- Hand lever of a 250 A switch: 20,000 operations, at most 100 N by hand. It must survive 150 N applied 60 mm from the pivot.
- Datum: the pivot axis; radii run along the lever's centre line.
- It sits on a steel yoke, whose 2 mm top plate lies between radii 36.1 and 38.1 mm. The plate is 14 mm wide in the swing direction over a length of 22 mm, with a 3.3 mm hole in its middle.
- It swings from 14° above straight ahead to 17.5° below.
- It passes through a window 17 mm wide in the front cover. The window's inner edges lie at 40.6 mm radius, 24° above and 23° below straight ahead. The window must stay closed in every position (IP20).
- The cover's face is 43.5 mm in front of the pivot. The tip may reach 79.5 mm.
- Indoors, 50,000 a year.

The lever must carry the hand's force and also shut its own window. One moulding does both: a handle on a curved skirt. Glass-filled V0 polyamide gives the stiffness and insulates the hand from the steel yoke.

The skirt has a 40 mm radius, 0.6 mm inside the window's edges, and is 22 mm wide to overlap a 17 mm window. When the lever is fully up, the skirt must reach 23 + 14 = 37° below its centre line. When fully down, it must reach 24 + 17.5 = 41.5° above it. It reaches 43° and 45°.

The handle is 16 x 5.8 mm at its root. With 150 N at 60 mm, the root carries 150 x 20 = 3,000 N mm, which gives about 35 MPa.

Two cheeks clasp the yoke's plate with 0.15 mm on each side, against twisting. One screw from behind sees about 150 x 22 / 7 = 470 N, to be tested.

The part in CadQuery (millimetres):

```python
"""Toggle."""

from math import radians, tan
import cadquery as cq

DRAFT = 0.6
YOKE_TOP = 38.1
YOKE_HALF = 7
PILOT = 2.4
SKIRT_R, SKIRT_W, SKIRT, HANDLE_R, HANDLE_W = 40, 22, (-27.5, 28.5), 65, 16


def block(x0, x1, y0, y1, z0, z1, angle=DRAFT):
    """A moulded block that has these sizes at z0 and tapers toward z1."""
    base = cq.Plane(((x0 + x1) / 2, (y0 + y1) / 2, z0), (1, 0, 0), (0, 0, 1 if z1 > z0 else -1))
    return cq.Workplane(base).rect(x1 - x0, y1 - y0).extrude(abs(z1 - z0), taper=angle)


def core_pin(d, z0, z1):
    """A deep moulded hole that narrows from z0 to d at z1."""
    return (
        cq.Workplane("XZ")
        .polyline([(0, z0), (d / 2 + abs(z1 - z0) * tan(radians(DRAFT)), z0), (d / 2, z1), (0, z1)])
        .close()
        .revolve(360, (0, 0), (0, 1))
    )


toggle = block(-HANDLE_W / 2, HANDLE_W / 2, -2.9, 2.9, SKIRT_R - 1, HANDLE_R, angle=1.5)
toggle = toggle.edges("not <Z").fillet(1.8)
for radius, (low, high), width in ((SKIRT_R, SKIRT, SKIRT_W), (SKIRT_R + 0.3, (-9, 9), HANDLE_W + 0.2)):
    ring = cq.Workplane("YZ").circle(radius).circle(SKIRT_R - 2).extrude(SKIRT_W, both=True)
    toggle = toggle.union(
        cq.Workplane("XY", origin=(0, low, 0))
        .box(width, high - low, HANDLE_R, centered=(True, False, False))
        .intersect(ring)
    )
toggle = (
    toggle
    .union(block(-10.5, 10.5, -8.7, 8.7, SKIRT_R - 1.5, YOKE_TOP - 2))  # the saddle is screwed to the yoke from behind
    .cut(block(-12, 12, -YOKE_HALF - 0.15, YOKE_HALF + 0.15, YOKE_TOP - 2, YOKE_TOP))
    .cut(core_pin(PILOT - 0.2, YOKE_TOP, 56))
)
for x in (-4.5, 4.5):
    toggle = toggle.cut(block(x - 1.4, x + 1.4, -1.2, 1.2, YOKE_TOP, 56, angle=1))

result = toggle
```
